- Body of a robot's wrist joint. Datum: where the joint's axis (z, toward the cap) crosses the branch (x).
- Gear unit: 70 mm across, seated at z = -21.65, reaching down to -45.15; eight M3 on a 64 mm circle.
- Shaft seal 24 × 3 from z = -21.65; bearing 26 × 5 from -17.65; motor stator 50 × 14 from -9.5.
- A bearing plate lies at z = 14, on three M3 at radius 29, at 45, 180 and 315°.
- The next link bolts on at x = 47: 74 mm across, a 52 mm pilot 4 mm long, eight M3 on a 62 mm circle. An M3 set screw through the branch's wall, on the cap's side at x = 42.5, locates the pilot; thread locker seals its hole.
- A rubber lip on the joint's output wipes the barrel's end face at z = -41.
- The housing's rim crosses the axis at z = 27 and rises 20° toward the branch; the cap sits 1.35 mm above it, on a foam gasket.
- Wires pass from cap to branch.
- Peak torque 28 N m; grit outside.
- 120 a year; little money for tooling.

A barrel with a branch, hollow inside, is a casting's shape. At 120 a year a die wouldn't pay, so it is sand-cast in A356 with one core, then bored, faced and tapped.

The barrel is 75 mm across, with cast walls of 3.5 mm. Round the gear it is bored to 70.04 mm, which leaves only 2.5 mm, so the casting must be located by its outside for machining.

A 7 mm bulkhead carries the gear's threads, the seal and the bearing. Above it, a 57 mm sleeve holds the stator and carries its heat away. The room between sleeve and barrel takes the wires to the branch, with ribs left standing for the plate's three screws.

At 28 N m the branch's worst screw pulls about 4 × 28 / (8 × 0.062) = 226 N, light work for an M3 in 5 mm of thread.

The model, in CadQuery:

```python
"""Small housing."""

import math
import cadquery as cq

barrel, branch, wall, out, side, blend, rim_z, rim_slope = 75, 74, 3.5, 47.65, 47, 3.5, 27, 20
m, n, pcd, pilot, pilot_l, disc, gap = 3, 8, 62, 52, 4, 2.5, 4.15
link_l, flange_t = 8, 9.5  # the link flange
gear_d, gear_l, gear_pcd = 70, 23.5, 64
bulkhead, seal, web, bearing = 7, (24, 3), 1, (17, 26, 5)
stator_d, stack, stack_z, ends, sleeve, deck = 50, 14, -9.5, 4, 57, 14
post_r, posts = 29, (45, 180, 315)

# heights along the axis, from the output to the cap
ring_z = disc - out
mouth = ring_z + gap
seat = ring_z + gear_l
floor = seat + bulkhead
front_z = seat + seal[1] + web
link_depth = link_l - disc + 1.2
pilot_depth = pilot_l + m + 1
pocket_d = stator_d - 3.2
pocket_z = stack_z - ends - 0.6
PITCH = {2: 0.4, 2.5: 0.45, 3: 0.5, 4: 0.7, 5: 0.8, 6: 1, 8: 1.25, 10: 1.5, 12: 1.75}  # ISO metric coarse

AXIS = cq.Plane.named("XY")
REAR = cq.Plane((0, 0, 0), (-1, 0, 0), (0, 0, 1))
BRANCH = cq.Plane((0, 0, 0), (0, 0, -1), (1, 0, 0))
SIDE_FACE = cq.Plane((side, 0, 0), (0, 0, 1), (1, 0, 0))  # z outward, x toward the cap


def polar(r, angle):
    return (r * math.cos(math.radians(angle)), r * math.sin(math.radians(angle)))


def circle_of(pcd, n, start=None):
    """Places on a bolt circle; they straddle the x axis unless a start angle is given."""
    return [polar(pcd / 2, (180 / n if start is None else start) + 360 * k / n) for k in range(n)]


def rod(d, z0, z1, plane=AXIS, places=((0, 0),)):
    return (
        cq.Workplane(plane)
        .workplane(offset=min(z0, z1))
        .pushPoints(list(places))
        .cylinder(abs(z1 - z0), d / 2, centered=(True, True, False))
    )


def block(x0, x1, y0, y1, z0, z1):
    return cq.Workplane("XY").box(x1 - x0, y1 - y0, z1 - z0, centered=False).translate((x0, y0, z0))


def tapped(m, z, depth, plane, places):
    """A blind thread from the face at z (downward if depth is negative), drilled two pitches deeper."""
    drilled = depth + math.copysign(2 * PITCH[m], depth)
    return rod(m, z, z + depth, plane, places).union(
        rod(round(m - PITCH[m], 2), z, z + drilled, plane, places)
    )


def housing_skin():
    """Barrel and branch with their blend, longer than the housing at all three ends."""
    return (
        rod(barrel, -barrel, barrel, REAR)
        .union(rod(branch, 0, barrel, BRANCH))
        .edges()
        .filter(lambda e: e.geomType() not in ("CIRCLE", "LINE"))
        .fillet(blend)
    )


def housing_room():
    """The cored room: round the motor's sleeve, under the cap, and the wires' way out through the branch"""
    room = (
        rod(branch - 2 * wall, 0, side - flange_t, BRANCH)
        .intersect(block(-barrel, barrel, -barrel, barrel, floor, barrel))
        .union(rod(pilot - 3, 0, side + 1, BRANCH))
        .cut(rod(barrel, -barrel, floor))
        .union(rod(barrel - 2 * wall, floor, side, REAR))
        .cut(rod(sleeve, floor, deck))
    )
    for angle in posts:  # ribs that take the standoffs; the two toward the branch stand free
        reach = barrel / 2 - wall - 0.4 * (not 90 < angle < 270)
        rib = block(0, reach, -m - 1, m + 1, floor, deck)
        room = room.cut(rib.rotate((0, 0, 0), (0, 0, 1), angle))
    return (
        room.union(rod(pocket_d - 3, floor, deck))
        .cut(rod(bearing[1] + 7, floor, pocket_z))
        .union(rod(pocket_d, pocket_z, deck))
        .union(block(0, sleeve / 2 + 1, -5, 5, stack_z + stack, deck))  # slot for the motor's leads
    )


# The gear's screws lie between the ribs.
gear_start = posts[0] - 180 / n

rim = cq.Plane(
    (0, 0, rim_z),
    (math.cos(math.radians(rim_slope)), 0, math.sin(math.radians(rim_slope))),
    (-math.sin(math.radians(rim_slope)), 0, math.cos(math.radians(rim_slope))),
)

case = (
    housing_skin()
    .intersect(block(-barrel, side, -barrel, barrel, mouth, barrel))
    .cut(cq.Workplane(rim).rect(4 * barrel, 4 * barrel).extrude(2 * barrel))
    .cut(housing_room())
)

# Seats of the gear, the seal, the bearing and the stator
case = (
    case.cut(rod(gear_d + 0.04, mouth, seat))
    .cut(
        cq.Workplane(
            obj=cq.Solid.makeCone(
                gear_d / 2 + 0.32, gear_d / 2 - 0.08, 0.4, cq.Vector(0, 0, mouth), cq.Vector(0, 0, 1)
            )
        )
    )
    .cut(rod(seal[0], seat, seat + seal[1]))
    .cut(rod(bearing[1] - 4, seat, front_z))
    .cut(rod(bearing[1] + 0.03, front_z, stack_z))
    .cut(rod(stator_d + 0.05, stack_z, deck))
    .cut(rod(m, seat, floor, AXIS, circle_of(gear_pcd, n, gear_start)))
    .cut(tapped(m, deck, -2 * m, AXIS, [polar(post_r, angle) for angle in posts]))
)

# What takes a link flange: pilot bore, ring of threads, and the thread of the locating screw
case = (
    case.cut(rod(pilot, -pilot_depth, 0, SIDE_FACE))
    .cut(
        cq.Workplane(
            obj=cq.Solid.makeCone(
                pilot / 2 - 0.1, pilot / 2 + 0.3, 0.4, cq.Vector(side - 0.4, 0, 0), cq.Vector(1, 0, 0)
            )
        )
    )
    .cut(tapped(m, 0, -link_depth, SIDE_FACE, circle_of(pcd, n)))
    .cut(rod(3, pilot / 2 - 1, barrel / 2 + 3, AXIS, [(side - pilot_l - 0.5, 0)]))
)

result = case
```
